The front half of a small tilting camera housing, this part protects the lens and lets it see out. All positions are from the tilt axis, forward and up. The rear half ends in a flat rim 2.5 mm forward, 20.6 mm wide and 17.4 mm high with 1.8 mm corners. Two tabs on that rim, 8 mm wide, reach 1.5 mm further forward, with their outer faces 7.3 mm above and below the axis. The lens is 6.5 mm across and ends 9 mm forward. The housing swings 75° down between cheeks 21.7 mm apart, and the ground is 18.8 mm below the axis when the quadcopter is parked. Grit, fingers and knocks from the front must not break it. The product needs 60,000 a year.

Making the whole front half transparent avoids a separate pane, its frame and a second joint. Tinted polycarbonate suits this: it is clear enough for the lens, hides the inside and takes knocks better than acrylic. It is injection-moulded as a plain cup in a polished mould.

The front is 1.2 mm thick and lies 10.7 mm from the axis, which leaves 0.5 mm in front of the lens. The side walls are 1.1 mm. They end in a flat rim that is glued to the rear half, and the two tabs place it up and down from inside with 0.3 mm of room. Sideways they don't place it, since they leave 5.2 mm on each side. A gluing jig must therefore hold the sides of both halves flush within 0.2 mm, or the window could rub on a cheek.

The last 1.1 mm of the front is bevelled by about 0.8 mm all round. This shortens the corner's reach to 13.2 mm, so the housing clears the ground by 5.6 mm as it swings down. The sides leave 0.55 mm to each cheek. Everything tapers toward the front, so the cup leaves its mould without slides.

CAD program (build123d, mm):

```python
"""Camera window. The camera's front half, of tinted PC; about the tilt axis."""

from build123d import *

DRAFT = 1.0
CAMERA = dict(half=10.3, high=8.7, front=-10.7, joint=-2.5, back=5)


def plane(axis, at):
    """The sketch plane across an axis. Its points are (x, y), (y, z) or (x, z)."""
    return {"z": Plane.XY.offset(at), "x": Plane.YZ.offset(at), "y": Plane.XZ.offset(-at)}[axis]


def rect(x0, x1, y0, y1, r=0):
    return [(x0, y0, r), (x1, y0, r), (x1, y1, r), (x0, y1, r)]


def sense(points):
    """1 for an outline that runs anticlockwise, else -1."""
    return 1 if sum(a[0] * b[1] - a[1] * b[0] for a, b in zip(points, points[1:] + points[:1])) > 0 else -1


def inset(points, by):
    """An outline moved inward, with its corner radii."""
    way, moved = sense(points), []
    for a, b, c in zip(points[-1:] + points[:-1], points, points[1:] + points[:1]):
        u, v = (Vector(p[1] - q[1], q[0] - p[0]).normalized() * way for p, q in ((a, b), (b, c)))
        shift = (u + v) * (by / (1 + u.dot(v)))
        radius = max(b[2] - by * (1 if u.cross(v).Z * way > 0 else -1), 0.3) if len(b) > 2 and b[2] else 0
        moved.append((b[0] + shift.X, b[1] + shift.Y, radius))
    return moved


def outline(points, at=0, axis="z"):
    """A sketch through corners (u, v) or (u, v, radius)."""
    face = Face(Wire.make_polygon([p[:2] for p in points[::sense(points)]]))
    for p in (p for p in points if len(p) > 2 and p[2]):
        face = face.fillet_2d(p[2], [face.vertices().sort_by_distance((*p[:2], 0))[0]])
    return plane(axis, at).location * face


def prism(points, start, end, draft=0, axis="z"):
    """An outline extruded along an axis; with draft it narrows toward the end."""
    on = plane(axis, start)
    if on.z_dir.dot(Vector(1, 1, 1)) * (end - start) < 0:
        on, points = Plane(on.origin, on.x_dir, -on.z_dir), [(p[0], -p[1], *p[2:]) for p in points]
    with BuildPart() as part:
        extrude(outline(points), abs(end - start), dir=(0, 0, 1), taper=draft)
    return on.location * part.part.solid()


def cut(*shapes):
    add(list(shapes), mode=Mode.SUBTRACT)


def camera_outline(by=0.0):
    return inset(rect(-CAMERA["half"], CAMERA["half"], -CAMERA["high"], CAMERA["high"], 1.8), by)


front, joint = CAMERA["front"], CAMERA["joint"]
with BuildPart() as part:
    loft([outline(camera_outline(by), y, "y") for by, y in ((0, joint), (0.12, front + 1.1), (0.95, front))], ruled=True)
    cut(prism(camera_outline(1.1), joint + 0.1, front + 1.2, DRAFT, axis="y"))

result = part.part
```
